This cover closes an optical transceiver's body from below. Millimetres: x back from the port face, y from the middle, z up from the module's lowest point.

1. Cage: underside z 1.3 behind x 19, y ±9.175; side flaps at x 39.2 share 125 N.
2. Upper half: joint z 4.3, 3.2 under the ports to x 13.65; M1.4 screws, 2 heads, at x 9.6, y ±6.75 and x 64, y ±7.775. Its two posts, 1.3 across, reach down to z 3.05 at x 61.7, y ±7.1.
3. Optics: axes y ±3.125, z 5.55; 2.9 barrels, boxes 5.3 high. Flanges 4.2 across at x 15.9–16.9; a gasket 4.8 high fills the 1.25 in front of them.
4. Board underside z 3.55, exposed to x 71.3; chips at x 48.5; pads end 0.8 thick. The board is 1 thick, 12.2 wide from x 39, 15 from x 43.1, 12.8 from x 61 and 16.4 behind the body; there its shoulders push forward on both halves' rear face, x 65.4, with 60 N.
5. Host connector behind x 65.8: only 15 wide, below z 2.05, to x 72.6.
6. Release slider: teeth 0.4 thick, x 7.4–9.2, y ±8.275, down to z 1.45, move 1.6 forward and stop here, 60 N. Its arms, 0.4 thick and down to z 2.55, run at y ±8.275 to x 12.1, at ±8.95 to x 34, and in to ±7.85 at x 38.55. The pull tab's roots move with it: y 7.05–9.2 on both sides, back to x 5.5, down to z 1.3, with the lower rear corner cut off from x 3.6 at the bottom to z 3.75 at the back. Return springs, 1.5 across, lie at y ±7.8, z 5.55, x 13.65–19.8.
7. Label 27 × 14.8 underneath, not proud. 30,000 yearly.

The floor under the optics lies at 5.55 − 2.65 − 0.8 = z 2.1. That leaves 0.8 of wall, and 0.65 where the label's recess is 0.15 deep. Zinc, hot-chamber die cast and nickel plated, fills such walls and carries heat.

- A pedestal rises to z 2.75, one squeezed pad below the board, and takes heat from under the chips.
- A saddle rises to z 5.5 and holds the barrels from below in half-round seats.
- Each tooth runs in a slot from x 5.8 to 9.2, so the slot's two ends set the 1.6 stroke. At 60 N the teeth press on 0.52 mm² with about 115 MPa.
- A guard 14.8 wide and 0.65 thick reaches under the card to x 71.3. It is the weak spot: 23 N at its tip gives 130 MPa at the root.
- Square shoulders at x 39.2 take the flaps, and countersinks keep the screw heads clear of the cage.

The part in FreeCAD (millimetres):

```python
"""Lower shell."""

import math

import FreeCAD as App
import Part
from FreeCAD import Vector

WIDTH, HEIGHT, LENGTH, BOTTOM = 18.35, 8.5, 73, 1.3
SIDE = WIDTH / 2
MID = BOTTOM + HEIGHT / 2
SEAM = BOTTOM + 3
STOP = LENGTH - 4.2  # meets the cage's stop
SHOULDER, SHOULDER_BEVEL = STOP - 29.6, 0.25  # takes the cage's latch flaps
REAR = 65.4
THINNEST = 0.6
THIN = 0.65
WALL = 1
GUARD_W = 14.8  # passes under the card into the QSFP connector, which takes 15 at most
NOSE = 19
RAMP = 1.8
CHIN_X, CHIN_SLOPE, SILL_Y, SILL_TOP = 4, 1.1, 7.6, 1.15
RECESS_DEPTH = 0.15
LABEL_X = 43.2
LABEL_L = 27
LABEL_W = 14.8
GROOVE_X, GROOVE_PITCH, GROOVES, GROOVE_W, GROOVE_LONG, GROOVE_SHORT = 5.1, 1.8, 7, 0.8, 15.6, 10.8
DRAFT = 1.5
RUN = 0.15
PLAY = 0.1
FIT = 0.05
LEAD = 0.3
CARD_W, CARD_T, CARD_Z, CARD_END = 16.4, 1, BOTTOM + 2.25, STOP + 2.5
BOARD_X, FRONT_W, WIDE_X, BOARD_W, NECK_X, NECK_W = 39, 12.2, 43.1, 15, 61, 12.8
POST_D = 1.3
POST_L = 1.7
LAND_L = 1.7
POST_X, POST_Y = NECK_X + FIT + POST_D / 2, NECK_W / 2 + FIT + POST_D / 2
PORT, PORT_PITCH, CATCH = 4.69, 6.25, 4.85
PORT_END = CATCH + 8.8
PORT_FLOOR = MID - PORT / 2
PORTS = (PORT_PITCH / 2, -PORT_PITCH / 2)  # transmit, receive
BARREL_D = 2.9
FLANGE_X = 15.9
FLANGE_T = 1
BOX_X = 19.5
BOX_H = 5.3
CHIP_X = 48.5
CHIP = 4
SADDLE_END, ROOM_W, BAY_X, BAY_END = 17.8, 12.6, WIDE_X + LAND_L, NECK_X - LAND_L
GASKET_D = 4.8
GASKET_GAP = 1.25
PAD_T = 1
PAD_R = 0.5
SQUEEZE = 0.8
FLOOR = MID - BOX_H / 2 - PAD_T * SQUEEZE
LOW_PEDESTAL = CARD_Z - PAD_T * SQUEEZE
PEDESTAL_L = CHIP + 0.6
LEDGE = 0.3
BEAD_GAP = 0.45
SHEET = 0.4
STROKE = 1.6
PLATE_Y = SIDE - THINNEST - PLAY - SHEET / 2
ARM_Y = 8.95
ARM_H = 6
EAR_X = -1.5
ARM = [(EAR_X, PLATE_Y), (12.1, PLATE_Y), (12.9, ARM_Y), (34, ARM_Y),
       (38.55, 7.85), (40.25, SIDE - SHEET / 2), (40.85, SIDE - SHEET / 2)]  # a ramp under 35 degrees to a flush crest
JOG, JOG_END, DIP, HOLLOW = ARM[1:5]
ARM_LOW = MID - ARM_H / 2
SLOT_Y, CHANNEL_Y, HOLLOW_Y = PLATE_Y - SHEET / 2 - PLAY, ARM_Y - SHEET / 2 - PLAY, HOLLOW[1] - SHEET / 2
BRIDGE_X = 5.7
TANG_X = 20
SPRING_D = 1.5
SPRING_X = PORT_END
SPRING_Y = 7.8
TOOTH_X, TOOTH_END, TOOTH_H = 7.4, 9.2, 1.1  # ends the stroke both ways in a slot of the chin, and carries pull and push
TANG_FACE = TANG_X - SHEET / 2
POCKET_END = TANG_FACE - STROKE - 3 * PLAY
POCKET_Y = SPRING_Y - SPRING_D / 2 - PLAY
POCKET_H = SPRING_D + 2 * RUN
TAB_W = 18.4
TAB_ARM = 2.15
SNOUT_Y = TAB_W / 2 - TAB_ARM - RUN
HEAD_D = 2
HEAD_RIM = 0.18
CLEAR_D = 1.6
FRONT_SCREW = (9.6, 6.75, 0.4, 2.7)  # a little further in, to leave a wall beside the thread
REAR_SCREW = (REAR - THINNEST - CLEAR_D / 2, SIDE - THINNEST - CLEAR_D / 2, BOTTOM + PLAY, 2.3)
SCREWS = [(x, side * y, z, d) for x, y, z, d in (FRONT_SCREW, REAR_SCREW) for side in (-1, 1)]


def up(height):
    return Vector(0, 0, height)


def polygon(points):
    return Part.Face(Part.makePolygon(points + points[:1]))


def span(z, x0, x1, width, at=(0,)):
    """Rectangles from x0 to x1 at the height z, each centred on one of at."""
    return Part.Compound([Part.makePlane(x1 - x0, width, Vector(x0, y - width / 2, z)) for y in at])


def rounded(x0, x1, width, r, z):
    y = width / 2 - r
    centres = [(x1 - r, y), (x0 + r, y), (x0 + r, -y), (x1 - r, -y)]
    arcs = [Part.makeCircle(r, Vector(cx, cy, z), Vector(0, 0, 1), 90 * i, 90 * i + 90)
            for i, (cx, cy) in enumerate(centres)]
    edges = []
    for arc, following in zip(arcs, arcs[1:] + arcs[:1]):
        edges += [arc, Part.makeLine(arc.valueAt(arc.LastParameter), following.valueAt(following.FirstParameter))]
    return Part.Wire(edges)


def drafted(x0, x1, width, r, top, bottom, draft):
    """A block with round corners that narrows by the draft from top to bottom."""
    inset = (top - bottom) * math.tan(math.radians(draft))
    low = rounded(x0 + inset, x1 - inset, width - 2 * inset, r - inset, bottom)
    return Part.makeLoft([low, rounded(x0, x1, width, r, top)], True, True)


def slot(middle, reach, r, normal, length):
    """A slot along y with its end centres at reach from the middle."""
    end, tip = Vector(0, reach, 0), Vector(0, reach + r, 0)
    half = normal.cross(Vector(0, 1, 0)) * r
    a, b, c, d = middle + end + half, middle + end - half, middle - end - half, middle - end + half
    outline = Part.Wire([
        Part.Arc(a, middle + tip, b).toShape(),
        Part.makeLine(b, c),
        Part.Arc(c, middle - tip, d).toShape(),
        Part.makeLine(d, a),
    ])
    return Part.Face(outline).extrude(normal * length)


def edge_strips(z, x0, x1, y0, y1=SIDE):
    return span(z, x0, x1, y1 - y0, ((y0 + y1) / 2, -(y0 + y1) / 2))


def channels():
    """The room that the slider sweeps in both sides of the body."""
    points = [(0, SNOUT_Y), (BRIDGE_X, SNOUT_Y), (BRIDGE_X, SLOT_Y), (JOG[0] + SHEET, SLOT_Y), (JOG_END[0] + SHEET, CHANNEL_Y),
              (DIP[0] - STROKE - 1, CHANNEL_Y), (HOLLOW[0] - STROKE - LEAD, HOLLOW_Y), (SHOULDER, HOLLOW_Y),
              (SHOULDER, SIDE - SHOULDER_BEVEL), (SHOULDER + SHOULDER_BEVEL, SIDE), (0, SIDE)]
    return [polygon([Vector(x, side * y, ARM_LOW - RUN) for x, y in points]).extrude(up(SEAM)) for side in (-1, 1)]


def room(x0, x1, width, z):
    """A drafted pocket from the seam to the height z, with round corners."""
    pocket = drafted(x0, x1, width, 0.8, SEAM, z, DRAFT)
    return pocket.makeFillet(0.4, [e for e in pocket.Edges if e.CenterOfMass.z < z + 0.01])


def board_seat():
    """Room for the board, RUN wider than its outline. It widens for the card only behind the rear face, which takes the push of the card's shoulders; the upper half's posts take the pull."""
    card_x = REAR + RUN
    half = [(BOARD_X, FRONT_W / 2), (WIDE_X, FRONT_W / 2), (WIDE_X, BOARD_W / 2), (NECK_X, BOARD_W / 2),
            (NECK_X, NECK_W / 2), (card_x, NECK_W / 2), (card_x, CARD_W / 2), (CARD_END, CARD_W / 2)]
    outline = [(x, -y) for x, y in half] + half[::-1]
    board = polygon([Vector(x, y, CARD_Z) for x, y in outline]).extrude(up(CARD_T))
    upright = [e for e in board.Edges if abs(e.CenterOfMass.z - CARD_Z - CARD_T / 2) < 0.01]
    board = board.makeFillet(0.5, upright)
    top = max(board.Faces, key=lambda f: f.CenterOfMass.z)
    return top.makeOffset2D(RUN).extrude(up(-CARD_T))


def optics_seats():
    """Half-round seats for both barrels, and the groove for their flanges and the gasket, with a lead-in along its front edge."""
    groove_x, seat_r = FLANGE_X - GASKET_GAP, (BARREL_D + FIT) / 2
    along = Vector(1, 0, 0)
    seats = [Part.makeCylinder(seat_r, BOX_X - PORT_END, Vector(PORT_END - 1, y, MID), along) for y in PORTS]
    seats.append(slot(Vector(groove_x, 0, MID), PORT_PITCH / 2, GASKET_D / 2, along, GASKET_GAP + FLANGE_T))
    for y in PORTS:
        seats.append(Part.makeCone(seat_r, seat_r + LEAD, LEAD, Vector(groove_x - LEAD, y, MID), along))
    r, y = LEAD + PLAY, (PORT_PITCH + GASKET_D - PLAY) / 2
    seats.append(
        polygon([Vector(groove_x + dx, -y, MID + dz) for dx, dz in ((r, 0), (0, r), (-r, 0), (0, -r))])
        .extrude(Vector(0, 2 * y, 0))
    )
    return seats


profile = [(0.3, 0), (NOSE - RAMP, 0), (NOSE, BOTTOM), (REAR, BOTTOM), (REAR, SEAM), (PORT_END + PLAY, SEAM),
           (PORT_END + PLAY, PORT_FLOOR), (0, PORT_FLOOR), (0, 0.3)]
shell = polygon([Vector(x, -SIDE, z) for x, z in profile]).extrude(Vector(0, WIDTH, 0))

# Side channels and the chin cut back for the tab's roots; slots for the slider's teeth
shell = shell.cut(channels())
shell = shell.cut(edge_strips(0, 0, CHIN_X, SILL_Y).extrude(up(SEAM)))
shell = shell.cut(
    edge_strips(ARM_LOW - TOOTH_H - RUN, TOOTH_X - STROKE, TOOTH_END, SLOT_Y, SLOT_Y + SHEET + 2 * PLAY).extrude(up(TOOTH_H))
)
for side in (-1, 1):
    sill = [(0, SILL_TOP), (CHIN_X, SILL_TOP), (CHIN_X + CHIN_SLOPE, ARM_LOW - RUN), (0, ARM_LOW - RUN)]
    shell = shell.cut(polygon([Vector(x, side * SNOUT_Y, z) for x, z in sill]).extrude(Vector(0, side * SIDE, 0)))

# Room with a heat pedestal under the chips, board seat, sockets for the posts, optics saddle and spring floors
shell = shell.cut(room(SADDLE_END, REAR - WALL, ROOM_W, FLOOR))
shell = shell.cut(room(BAY_X, BAY_END, BOARD_W - 2 * LEDGE, FLOOR))
shell = shell.fuse(
    drafted(CHIP_X - PEDESTAL_L / 2, CHIP_X + PEDESTAL_L / 2, PORT_PITCH + PEDESTAL_L, PAD_R, LOW_PEDESTAL, FLOOR, -10)
)
shell = shell.cut(board_seat())
# keeps the rear wall off the signal pairs
shell = shell.cut(span(CARD_Z, REAR - 2 * WALL, REAR, NECK_W - 1.6).extrude(up(-RUN)))
shell = shell.cut(
    slot(Vector(POST_X, 0, SEAM), POST_Y, POST_D / 2 + FIT, Vector(0, 0, -1), POST_L + RUN - BEAD_GAP)
)
shell = shell.fuse(span(SEAM, PORT_END + PLAY, SADDLE_END, ROOM_W - 2 * PLAY).extrude(up(MID - FIT - SEAM)))
shell = shell.cut(optics_seats())
shell = shell.fuse(
    edge_strips(SEAM, SPRING_X + PLAY, POCKET_END, POCKET_Y + PLAY, CHANNEL_Y).extrude(up(MID - POCKET_H / 2 - SEAM))
)

# Guard under the card edge, a little thicker so that it fills
guard = Part.makeBox(CARD_END - REAR, GUARD_W, THIN, Vector(REAR, -GUARD_W / 2, BOTTOM))
tip_edges = [e for e in guard.Edges if e.CenterOfMass.x > CARD_END - 0.01 and abs(e.CenterOfMass.y) < 0.01]
shell = shell.fuse(guard.makeChamfer(0.15, tip_edges))

# Label recess, grooves in the chin, countersinks
label = rounded(LABEL_X - LABEL_L / 2 - 0.3, LABEL_X + LABEL_L / 2 + 0.3, LABEL_W + 0.6, 0.3, BOTTOM)
shell = shell.cut(Part.Face(label).extrude(up(RECESS_DEPTH)))
for i in range(GROOVES):
    x = GROOVE_X + i * GROOVE_PITCH
    length = GROOVE_SHORT if abs(x - FRONT_SCREW[0]) < GROOVE_PITCH else GROOVE_LONG
    r = GROOVE_W / 2
    y = length / 2 - r
    k = r * math.sqrt(0.5)
    outline = Part.Wire([
        Part.Arc(Vector(x, -y - r, 0), Vector(x, -y - k, -k), Vector(x, -y, -r)).toShape(),
        Part.makeLine(Vector(x, -y, -r), Vector(x, y, -r)),
        Part.Arc(Vector(x, y, -r), Vector(x, y + k, -k), Vector(x, y + r, 0)).toShape(),
        Part.makeLine(Vector(x, y + r, 0), Vector(x, -y - r, 0)),
    ])
    shell = shell.cut(Part.Face(outline).revolve(Vector(x, 0, 0), Vector(0, 1, 0), 360))
for x, y, z, recess in SCREWS:
    cone = HEAD_RIM + (HEAD_D - CLEAR_D) / 2
    outline = [(0, -1), (recess / 2, -1), (recess / 2, HEAD_RIM - (recess - HEAD_D) / 2), (CLEAR_D / 2, cone),
               (CLEAR_D / 2, SEAM), (0, SEAM)]
    shell = shell.cut(
        polygon([Vector(x + dx, y, z + dz) for dx, dz in outline]).revolve(Vector(x, y, z), Vector(0, 0, 1), 360)
    )

result = shell.removeSplitter()
Part.show(result)
```
